Please design the top half of a small camera quadcopter's airframe; 100,000 a year. Origin: on the ground, midway between the rotors, nose toward −y.

- Lower half: meets yours at z = 19. Rotor shafts at x, y = ±85; arms at 44.5° (front) and 41.5° (rear) to the x axis.
- Screws from below, 1.7 × 6, heads at z = 17.5: (±17.8, −46), (±18.6, 62), and in each arm 32 and 62 mm inboard of the shaft, 1 mm clockwise of its centreline.
- Each drive frame: an eye 12.2 mm outboard of the shaft, top at z = 18.5, for a 1.4 × 8 screw from below, head at z = 16.1; a tower 9 mm across round the shaft, up to z = 40. Motor 8.5 mm across, 10.84 mm inboard, top at z = 38.5, in a sleeve 11 mm across, up to z = 35.4. Blades pass at z = 43.9.
- Battery: enters from the tail, 30.4 wide, top at z = 21.8; its nose stops at y = −21. Its socket, 14 × 4 at y = −24.1, top at z = 19, sits loose in the lower half: hold it down.
- GPS module: 22 square, on top at y = −32, plugged in from above at (5, 7).
- Clip-on cover: hooks at x = ±16, y = −30 and 54.
- Nose panel: meets yours at y = −57.5 at the seam, on a joint that leans 11.5° forward. It slides down into the lower half: hold down its two tongues, at x = ±15.8, tops at z = 24.5.
- Circuit board: on the lower half, top at z = 24.8; 36 wide from y = −10 to 47, then 21 wide to y = 72.

Each rotor lifts 0.8 N. Expect falls on grass.

The falls matter more than 0.8 N of lift, so each arm is a deep channel, 8.3 mm high at the pod and 10.8 mm at the body, that the lower half closes into a tube. I mould it in ABS with 1.2 mm walls, 1.1 mm in the hoods, parted at z = 19.

Bosses 3.8 mm across take the 1.7 mm screws. A smaller one in each pod's nose stands on the drive frame's eye and clamps it.

A hood covers each motor. It is open toward the shaft, has two 2 mm slots, and ends at z = 42.3, 1.6 mm below the blades. A rib inside stops 0.3 mm above the motor and keeps it from climbing out.

On top, a pocket 22.6 mm square holds the GPS module. Two windows open the deck, the front one over the GPS plug. The 18 mm bridge between them ties the rear arms together. Rails at z = 22.1 roof the battery's way in. The catches for the cover lie under openings that the two mould halves form between them, so the mould needs no slides.

The part in CadQuery (millimetres):

```python
"""Upper shell."""

import math
import cadquery as cq

WALL = 1.2
DRAFT = 0.75  # on bosses, ribs and windows
SHUT_DRAFT = 3  # on ribs that a window cuts into, where the mould's halves shut on each other
CORNER_R, ROOT_R = WALL / 2, WALL / 4  # inside the corners between walls, and at the roots of ribs and bosses
SEAM = 19  # the joint between the shells, level from pod to pod
SCREW_PILOT = 1.35
SCREW_BOSS = 3.8
SMALL_PILOT = 1.1
SMALL_BOSS = 3.2
PLAY = 0.15  # between mouldings that only locate each other
ROTOR_OFFSET = 85  # from the centre to each shaft, in x and y
FRONT_ANGLE, REAR_ANGLE = 44.5, 41.5  # of the arms, from the x axis
CORNERS = {"front left": (-1, -1), "front right": (1, -1), "rear right": (1, 1), "rear left": (-1, 1)}
BODY_ROWS = [(-64, 21.0, 20.0, 26.5, 16.0, 30.8, 31.6, 5.0),
             (-34, 23.8, 22.3, 30.6, 16.8, 34.7, 36.3, 4.2),
             (-4, 24.9, 23.1, 32.3, 17.4, 36.4, 38.5, 4.0),
             (26, 24.7, 23.1, 32.1, 17.9, 36.3, 38.6, 4.0),
             (56, 23.5, 22.3, 29.8, 18.4, 34.1, 36.6, 4.1),
             (86, 21.5, 20.6, 25.6, 18.0, 30.0, 33.0, 4.4)]
NOSE_Y, NOSE_TILT = -57.5, 11.5  # the joint behind the nose panel, at the seam
TAIL_Y, TAIL_SWEEP, TAIL_LEAN = 84, 27, 9  # the pointed tail, at the seam
BAND_TOP, BAND_PROUD = 23.4, 0.3  # the raised band between the arms
BODY_SCREWS = [(17.8, -46), (18.6, 62)]
ARM_AT_POD, ARM_AT_MIDDLE, ARM_AT_ROOT = (5.3, 8.3, 3.4), (5.7, 9.2, 3.8), (6.5, 10.8, 4.2)
ARM_END, ARM_ROOT_X = -23.5, 29
POD_BLEND = [(0, 0, 0, 0), (2.4, 0.3, 0.2, 0.4), (4.3, 1.1, 0.8, 1.6)]  # distance on, and growth of the three sizes
ROOT_BLEND = [(0, 0, 0, 0), (3.6, 0.7, 0.3, 0.5), (7.2, 2.6, 1.0, 1.8)]
ARM_SCREWS, ARM_PILOTS = [-32, -62], [6.6, 7.8]  # x, and the depth of each pilot hole
ARM_SCREW_Y = -1
POD_TOP_ROWS = [(18, 16.3, 1.8, 12.2, -19.5, 6.7, -21.1), (23.5, 15.2, -1.0, 11.7, -19.3, 6.4, -20.9), (28.2, 12.6, -3.4, 10.8, -19.1, 6.1, -20.7)]
POD_CROWN = (29.2, 7.4, -5.0, 6.6, -16.5, 4.4, -19.0)
FACET_BULGES = (1.3, 0.7)
POD_CEILING = 27.1
HOOD_ROWS = [(27.5, 8.7, 7.9, 9.7), (42.3, 4.9, 6.3, 6.8)]  # z, nose x, half width, reach behind the motor
HOOD_WALL, RIM_TOP, HOOD_FRONT, HOOD_DIMPLE_X = 1.1, 31.2, (-8.8, -10.2), -13
HOOD_EDGE, HOOD_CORNER, HOOD_COVE = 0.4, 1.2, [(28.1, 1.0), (29.0, 0.3), (30.0, 0)]  # the cove at its foot: z and flare
HOOD_BACK = 0.3  # thickens the hood's back at its foot, where it runs into the pod's wall
SLOT_W, SLOT_FOOT, SLOT_ANGLE, SLOT_REACH = 2, 31, 38, 4.6
POD_SCREW_L = 8
MODULE = 0.3
PINION_TEETH = 9
GEAR_TEETH = 63
MESH_PLAY = 0.04
MOTOR_X = -MODULE * (PINION_TEETH + GEAR_TEETH) / 2 - MESH_PLAY
MOTOR_L = 20
END_PLAY = 0.3  # over the motor
PLATE_Z = 17.3
PLATE_TOP = 18.5
EYE_X = 12.2
POD_SCREW_SEAT = PLATE_Z - WALL
TONGUE_X = 15.2
TONGUE_Y = (-7.5, 5)
CATCHES = [-30, 54]
TAB_X = 15
TAB_W = 6
TAB_NECK = 1.0
CATCH_TOP = 1.2
CATCH_DROP = 3.7
PRY_W, PRY_Z = 8, 24.8  # the notch under the cover's tail that a fingernail lifts the cover by
GPS_Y = -32
GPS_W = 22
GPS_FLOOR = 25.6
CASE_Z = 14.2
CASE_W = 30.4
CASE_H = 15.2
SOCKET_Y = -24.1
SOCKET_Z = (6.5, SEAM)
BAY_PLAY = 0.3
BAY_ROOF, BAY_SIDE, RAIL_T = CASE_Z + CASE_H / 2 + BAY_PLAY, CASE_W / 2 + BAY_PLAY, 1
RAIL_TO = 73
RAIL_CORNER = 0.4
ROOF_RAIL_X = 12.5
KEEPER_X = 8
KEEPER_Y = (-23, -12.5)
KEEPER_RAMP = (3.5, 2)
BOARD_Y = (-10, 47)


def tan(degrees):
    return math.tan(math.radians(degrees))


def both(points):
    """The points, and their mirror images across x = 0."""
    return [(side * x, y) for x, y in points for side in (1, -1)]


def row_at(y):
    """The body's sizes at y, on the curve through its rows."""
    weights = [math.prod((y - b[0]) / (a[0] - b[0]) for b in BODY_ROWS if b is not a) for a in BODY_ROWS]
    return [sum(weight * row[k] for weight, row in zip(weights, BODY_ROWS)) for k in range(8)]


def pod_place(sx, sy):
    """A pod's frame: the origin under its rotor shaft, x outward along its arm."""
    angle = math.radians(FRONT_ANGLE if sy < 0 else REAR_ANGLE)
    turn = math.degrees(math.atan2(sy * math.sin(angle), sx * math.cos(angle)))
    return cq.Location((sx * ROTOR_OFFSET, sy * ROTOR_OFFSET, 0), (0, 0, 1), turn)


def spot(place, x, y=0, z=0):
    return cq.Vector((place * cq.Location((x, y, z))).toTuple()[0])


PODS = {corner: pod_place(*signs) for corner, signs in CORNERS.items()}


def in_pods(shapes):
    return [shape.moved(place) for place in PODS.values() for shape in shapes]


def beyond(origin, normal, offset=0):
    """All that lies past a plane, on the side that its normal points to."""
    plane = cq.Plane(origin, (1, 0, 0), normal)
    return cq.Workplane(plane).workplane(offset=offset).rect(300, 300).extrude(300).val()


def post(x, y, d, root, tip, draft=DRAFT):
    """A round boss or pin from z = root to z = tip, d across at its tip."""
    height = abs(tip - root)
    return cq.Solid.makeCone(d / 2 + height * tan(draft), d / 2, height, cq.Vector(x, y, root), cq.Vector(0, 0, tip - root))


def rib(x, y, width, length, root, tip, corner=0, draft=DRAFT):
    """A rib or window from z = root to z = tip, width (x) by length (y) at its tip."""
    height = abs(tip - root)
    grow = height * tan(draft)
    outline = cq.Sketch().rect(width + 2 * grow, length + 2 * grow)
    if corner:
        outline = outline.vertices().fillet(corner + grow)
    plane = cq.Plane((x, y, root), (1, 0, 0), (0, 0, tip - root))
    return cq.Workplane(plane).placeSketch(outline).extrude(height, taper=draft).val()


def tub(x, y, width, length, root, tip, corner, edge, draft=DRAFT):
    """A pocket that is sunk from z = root to z = tip, or the wall round it, with round corners and a round lower edge."""
    block = cq.Workplane(obj=rib(x, y, width, length, root, tip, corner, draft))
    return block.faces("<Z").edges().fillet(edge).val()


def rooted(room, fittings):
    """A room less the ribs and bosses that hang from its ceiling, each with a fillet round its root."""
    void = cq.Workplane(obj=room.cut(*fittings).clean())
    roots = [edge for face in void.faces().vals() for wire in face.innerWires() for edge in wire.Edges()]
    return void.newObject(roots).fillet(ROOT_R).val()


def bowed(a, b, bulge, normal):
    """An arc from a to b that stands out by bulge, to the right as seen against the normal."""
    a, b = cq.Vector(a), cq.Vector(b)
    return cq.Edge.makeThreePointArc(a, (a + b) * 0.5 + (b - a).cross(cq.Vector(normal)).normalized() * bulge, b)


def closed(*edges):
    """A closed wire from edges that follow each other, with straight lines across the gaps."""
    path = []
    for edge, following in zip(edges, edges[1:] + edges[:1]):
        path.append(edge)
        start, end = edge.endPoint(), following.startPoint()
        if (end - start).Length > 1e-4:
            path.append(cq.Edge.makeLine(start, end))
    return cq.Wire.assembleEdges(path)


def flank_section(row, inset):
    """The upper shell across the body: two bowed flanks and the deck."""
    y, half, shoulder_x, shoulder_z = row[:4]
    foot = SEAM - 2 - inset
    foot_x, top_x, top = half + 0.03 * (SEAM - foot) - inset, shoulder_x - 0.85 * inset, shoulder_z - inset
    bulge = 0.013 * (top - foot)
    return closed(bowed((foot_x, y, foot), (top_x, y, top), bulge, (0, -1, 0)), bowed((-top_x, y, top), (-foot_x, y, foot), bulge, (0, -1, 0)))


def hull(sections, inset=0):
    """A loft along the body, cut to the pointed tail."""
    body = cq.Workplane(obj=cq.Solid.makeLoft(sections))
    for side in (1, -1):
        body = body.cut(beyond((0, TAIL_Y, SEAM), (side * tan(TAIL_SWEEP), 1, tan(TAIL_LEAN)), -inset))
    return body.val()


def arch(centre, across, height, past):
    """An arm's half section over the seam; it runs on past the seam."""
    lean = across.normalized() * 0.07
    poles = [(across + lean * past, -past), (across - lean * (0.8 * height), 0.8 * height), (across * 0.92, 1.2 * height + 0.1 * past)]
    poles += [(reach * -1, rise) for reach, rise in poles[::-1]]
    return closed(cq.Edge.makeBezier([centre + reach + cq.Vector(0, 0, rise) for reach, rise in poles]))


def arm_section(sy, t, inset=0, blend=(0, 0, 0, 0)):
    """A right arm at t (0 at the pod, 1 at the root): square to the arm at the pod, along the body's side at the root."""
    place = pod_place(1, sy)
    start = spot(place, ARM_END, 0, SEAM)
    along = spot(place, ARM_END - 1, 0, SEAM) - start
    length = (ARM_ROOT_X - start.x) / along.x
    sizes = [a * (1 - t) * (1 - 2 * t) + 4 * b * t * (1 - t) + c * t * (2 * t - 1) + more - inset
             for a, b, c, more in zip(ARM_AT_POD, ARM_AT_MIDDLE, ARM_AT_ROOT, blend[1:])]
    square = cq.Vector(along.y, -along.x, 0)
    across = square + along * (-square.x / along.x * min(max(t, 0), 1))
    centre = start + along * (t * length + (blend[0] / -along.x if t else -blend[0]))
    return arch(centre, across * sizes[0], sizes[1], 0.6 + inset / 4)


def arms(inset=0):
    """The four arms' upper halves with their blends, or the rooms inside them."""
    lofts = []
    for sy in (-1, 1):
        if inset:
            lofts.append([arm_section(sy, t, inset) for t in (-0.1, 0.55, 1.2)])
        else:
            lofts.append([arm_section(sy, t) for t in (0, 0.5, 1)])
            lofts.append([arm_section(sy, 0, blend=step) for step in POD_BLEND])
            lofts.append([arm_section(sy, 1, blend=step) for step in ROOT_BLEND])
    right = [cq.Solid.makeLoft(sections) for sections in lofts]
    return right + [arm.mirror("YZ") for arm in right]


def pod_section(row, inset=0):
    """A pod in plan: a pointed nose, two bowed facets a side and a round back."""
    z, nose, crease_x, crease_y, corner_x, corner_y, back = row
    side = [(nose - 1.3 * inset, 0), (crease_x, crease_y - 1.05 * inset), (corner_x + 0.75 * inset, corner_y - 0.85 * inset)]
    a, b = [cq.Vector(x, y, z) for x, y in side], [cq.Vector(x, -y, z) for x, y in side]
    front, rear = (bulge * (1 - 0.08 * inset) for bulge in FACET_BULGES)
    return closed(bowed(a[0], a[1], front, (0, 0, 1)), bowed(a[1], a[2], rear, (0, 0, 1)),
                  cq.Edge.makeThreePointArc(a[2], cq.Vector(back + inset, 0, z), b[2]),
                  bowed(b[2], b[1], rear, (0, 0, 1)), bowed(b[1], b[0], front, (0, 0, 1)))


def between(rows, z):
    """The row at z on the straight line through two rows."""
    t = (z - rows[0][0]) / (rows[1][0] - rows[0][0])
    return [a + (b - a) * t for a, b in zip(*rows)]


def hood_section(z, inset=0, flare=0):
    """The rim and hood in plan: a drop round the shaft tower and the motor."""
    _, nose, half, reach = between(HOOD_ROWS, z)
    nose, half, reach = nose + 1.3 * (flare - inset), half + flare - inset, reach + flare / 5 - inset
    side = [(nose, 0), (0, 0.82 * half - 0.1 * inset), (MOTOR_X, half), (MOTOR_X - 0.72 * reach, 0.72 * half)]
    points = [(x, y, z) for x, y in side] + [(MOTOR_X - reach, 0, z)] + [(x, -y, z) for x, y in side[::-1]]
    ends = [cq.Vector(-0.5, 0.87, 0), cq.Vector(0.5, 0.87, 0)]
    return closed(cq.Edge.makeSpline([cq.Vector(*point) for point in points], tangents=ends,
                                     parameters=[0, 9, 19, 26, 32, 38, 45, 55, 64], scale=False))


def band():
    """The raised band on each flank, which runs out along the rear arms."""
    edge = [(row_at(y)[1] + BAND_PROUD, y) for y in (-24, 3, 28)]
    rear = PODS["rear right"]
    foot = cq.Workplane("XY", origin=(0, 0, SEAM - 0.3))
    corners = [spot(rear, x, y) for x, y in ((-86, -7.45), (-61, -4.9), (-61, -2), (-86, -2))]
    along_arm = foot.polyline([(corner.x, corner.y) for corner in corners]).close().extrude(-1)
    outline = (
        foot.moveTo(*edge[0]).threePointArc(edge[1], edge[2])
        .lineTo(20, edge[2][1]).lineTo(20, edge[0][1]).close()
        .extrude(-1)
        .union(along_arm)
        .faces(">Z").val()
    )
    right = cq.Solid.extrudeLinear(outline, cq.Vector(0, 0, BAND_TOP - SEAM + 0.3), taper=1.5)
    return [right, right.mirror("YZ")]


def ahead_of_nose():
    """All that lies in front of the nose panel's joint, between the front arms."""
    return rib(0, -100, 50, 100, SEAM - 5, 40, draft=5).intersect(beyond((0, NOSE_Y, SEAM), (0, -1, -tan(NOSE_TILT))))


def bay_mouth():
    """The notch in the shell's tail that the battery goes through."""
    return rib(0, 110, 2 * BAY_SIDE, 80, SEAM - 2, BAY_ROOF)


def rails(x, width, start, end, root, tip):
    """A pair of the battery bay's rails, from y = start to y = end."""
    return [rib(side * x, (start + end) / 2, width, end - start, root, tip, RAIL_CORNER) for side in (1, -1)]


def keeper(x):
    """A rib that holds the battery's nose down; its ramp catches the nose before the socket's contact blades meet the battery's plug."""
    blade = rib(x, sum(KEEPER_Y) / 2, RAIL_T, KEEPER_Y[1] - KEEPER_Y[0], 34, BAY_ROOF)
    blade = blade.intersect(beyond((x, KEEPER_Y[1] - KEEPER_RAMP[0], BAY_ROOF), (0, -KEEPER_RAMP[1], KEEPER_RAMP[0])))
    return blade.cut(rib(x, GPS_Y, 4, GPS_W + WALL, 36, GPS_FLOOR - WALL / 2))


def shell(skin, room, fittings, holes, openings, mouths):
    """A half shell: its skin, hollowed round its bosses and ribs, with its holes, its windows and the notches in its rim."""
    below = beyond((0, 0, SEAM), (0, 0, -1))
    feet = [piece.intersect(below) for piece in fittings if piece.BoundingBox().zmin < SEAM - 0.1]
    part = skin.fuse(*feet).clean()
    part = part.cut(room.cut(*fittings)).clean()
    return part.cut(*holes, *openings, *mouths).clean()


def upper_skin():
    top = HOOD_ROWS[1][0]
    hood = [*[hood_section(z, flare=flare) for z, flare in HOOD_COVE], hood_section(top - HOOD_EDGE), hood_section(top, HOOD_EDGE)]
    pod = (
        cq.Workplane(obj=cq.Solid.makeLoft([pod_section(row) for row in POD_TOP_ROWS]))
        .union(cq.Solid.makeLoft([pod_section(POD_TOP_ROWS[-1]), pod_section(POD_CROWN)], True))
        .union(cq.Solid.makeLoft(hood, True))
        .val()
    )
    skin = hull([flank_section(row, 0) for row in BODY_ROWS])
    skin = skin.fuse(*arms(), *in_pods([pod])).clean()
    skin = skin.fuse(*band()).clean()
    return skin.intersect(beyond((0, 0, SEAM), (0, 0, 1)))


def upper_room():
    turns, roof = [math.radians(angle) for angle in (0, 25, 50, 75)], HOOD_ROWS[1][0] - HOOD_WALL
    cove = [hood_section(roof - CORNER_R * (math.sin(turns[-1]) - math.sin(turn)), HOOD_WALL + CORNER_R * (1 - math.cos(turn))) for turn in turns]
    pod = (
        cq.Workplane(obj=cq.Solid.makeLoft([pod_section((z, *row[1:]), WALL) for row, z in zip(POD_TOP_ROWS, (SEAM - 1.4, 22.8, POD_CEILING))]))
        .edges().filter(lambda edge: edge.Center().z > SEAM).fillet(CORNER_R)
        .union(cq.Solid.makeLoft([hood_section(POD_CEILING - CORNER_R - 0.2, HOOD_WALL + HOOD_BACK, HOOD_BACK), cove[0]], True))
        .union(cq.Solid.makeLoft(cove))
        .val()
    )
    body = (
        cq.Workplane(obj=hull([flank_section(row, WALL) for row in BODY_ROWS], WALL))
        .edges().filter(lambda edge: edge.Center().z > SEAM and edge.Center().y > NOSE_Y).fillet(CORNER_R)
        .val()
    )

    # The wall round the GPS module's pocket, and the rails that roof the battery bay from its mouth to the board
    width = GPS_W + 0.6 + 2 * WALL
    pocket = tub(0, GPS_Y, width, width, 34, GPS_FLOOR - WALL, 2, CORNER_R + WALL, SHUT_DRAFT)
    room = rooted(body, [pocket, *rails(ROOF_RAIL_X, RAIL_T, BOARD_Y[1] + 1, RAIL_TO, 32, BAY_ROOF)])
    return room.fuse(*arms(WALL), *in_pods([pod])).clean()


def upper_features():
    # Two bosses in each arm, and one in each pod's nose that stands on the drive frame's eye
    fittings = [post(x, ARM_SCREW_Y, SCREW_BOSS, 30, SEAM) for x in ARM_SCREWS]
    holes = [post(x, ARM_SCREW_Y, SCREW_PILOT - 0.1, SEAM - 1, SEAM + depth, 0.6) for x, depth in zip(ARM_SCREWS, ARM_PILOTS)]
    fittings += [post(EYE_X, 0, SMALL_BOSS, 28, PLATE_TOP), rib(EYE_X + 2, 0, 4, 2.6, 28, SEAM + 0.3)]
    holes.append(post(EYE_X, 0, SMALL_PILOT - 0.08, PLATE_TOP - 1, POD_SCREW_SEAT + POD_SCREW_L + 0.6, 0.6))
    fittings, holes = in_pods(fittings), in_pods(holes) + [ahead_of_nose()]
    for x, y in both(BODY_SCREWS):
        fittings += [post(x, y, SCREW_BOSS, 32, SEAM), rib(x + math.copysign(3, x), y, 4, 1.2 if y < 0 else 2.6, 32, SEAM + 0.5)]
        holes.append(post(x, y, SCREW_PILOT - 0.1, SEAM - 1, SEAM + 8.6, 0.6))

    # Pocket of the GPS module, the way of its lead, and two windows in the deck; the bridge between them ties the rear arms
    openings = [tub(0, GPS_Y, GPS_W + 0.6, GPS_W + 0.6, 36, GPS_FLOOR, 0.8, CORNER_R, SHUT_DRAFT), rib(0, -15, 2 * KEEPER_X - 4, 18, 36, GPS_FLOOR + 0.8, 1),
                rib(0, 5, 30, 32, 36, GPS_FLOOR + 1, 2), rib(0, 56, GPS_W - 2, 34, 36, GPS_FLOOR - 1, 2), rib(0, TAIL_Y, PRY_W, 14, 36, PRY_Z, 1)]

    # Ribs that hold down the nose panel, the battery socket and the battery's nose
    for side in (1, -1):
        fittings += [rib(side * (TONGUE_X + WALL / 2), NOSE_Y + 1.3, WALL, 2, 30, SEAM + TONGUE_Y[1] + 0.7),
                     rib(side * 5.2, SOCKET_Y, WALL, 3, GPS_FLOOR - 0.5, SOCKET_Z[1] + PLAY), keeper(side * KEEPER_X)]

    # Catches for the cover's hooks
    for x, y in both([(TAB_X + TAB_NECK + 0.1, y) for y in CATCHES]):
        deck, side = row_at(y)[3], math.copysign(1, x)
        fittings.append(rib(x + side * 0.3, y, 1.8, TAB_W + 2.6, deck + 1, deck - CATCH_DROP, draft=SHUT_DRAFT))
        openings += [rib(x - side * 1.1, y, 2.2, TAB_W + 0.3, deck + 2, deck - CATCH_DROP - 0.5), rib(x, y, 1.2, TAB_W + 0.6, deck + 2, deck - CATCH_TOP)]

    # Each hood is open toward its rotor shaft and has two slots; a rib under its top holds the motor down
    top = HOOD_ROWS[1][0]
    fittings += in_pods([rib(MOTOR_X - 5.2, 0, 4.4, 0.9, top, PLATE_TOP + MOTOR_L + END_PLAY)])
    front = (
        cq.Workplane("XZ")
        .polyline([(HOOD_FRONT[0], RIM_TOP), (12, RIM_TOP), (12, top + 0.5), (HOOD_FRONT[1], top + 0.5)]).close()
        .extrude(10, both=True)
        .edges(cq.selectors.NearestToPointSelector((HOOD_FRONT[0], 0, RIM_TOP))).fillet(HOOD_CORNER)
        .val()
    )
    slot = rib(-SLOT_REACH - 3, 0, 6, SLOT_W, top + 0.5, SLOT_FOOT, 0.5)
    slots = [slot.moved(cq.Location((MOTOR_X, 0, 0), (0, 0, 1), side * SLOT_ANGLE)) for side in (1, -1)]
    dimple = post(HOOD_DIMPLE_X, 0, 1.4, top + 1, top - 0.12)
    return fittings, holes, openings + in_pods([front, *slots, dimple])


result = cq.Workplane(obj=shell(upper_skin(), upper_room(), *upper_features(), [bay_mouth()]))
```
